- Fixed axle for two plastic gears that turn at different speeds in a micro RC servo.
- Heights from the face of the lower seat, in mm.
- Below: a moulded deck, with up to 1.6 of depth for a seat. The pin stays fast in it.
- Above: a moulded lid, face at 6.33, with up to 1.1 of depth; it is lowered over the pin blind.
- Gears: root circles 1.05 and 1.20 across, turning at 3,780 and 416 rpm in grease.
- Worst side loads: 2.2 N at 2.4 and 5.6 N at 4.8.
- Indoors and on damp lawns; 200,000 a year.

Bending sets the diameter. With both ends taken as free and the two loads added in one direction, the moment is about 7.9 N·mm. On 0.5 mm that makes 7.9 / 0.0123 = 640 MPa, a job for hard spring wire. At 0.4 mm the stress would nearly double. At 0.6 mm the smaller gear would keep only 0.22 mm of wall under its teeth, against 0.27 mm now.

Stainless 301 doesn't rust in damp air, and bright drawn wire is already a good bearing surface, so the pin is simply cut to length, pointed and tumbled.

It is 8.4 mm long: 1.27 mm pressed into the deck, 0.8 mm in the lid. Both ends have a 0.1 mm chamfer, one to start the press and one to find the lid's seat. With the ends alike, it can go in either way up.

CAD program (build123d, mm):

```python
"""Long pin. Z = 0 is its lower end, 1.27 below the face of the lower seat."""

from build123d import *

PIN_B_D = 0.5
PIN_B_L = 8.4
PIN_CHAMFER = 0.1
UP = (Align.CENTER, Align.CENTER, Align.MIN)
d = PIN_B_D
length = PIN_B_L

with BuildPart() as pin:
    Cylinder(d / 2, length, align=UP)
    chamfer(pin.edges().filter_by(GeomType.CIRCLE), PIN_CHAMFER)

result = pin.part
```
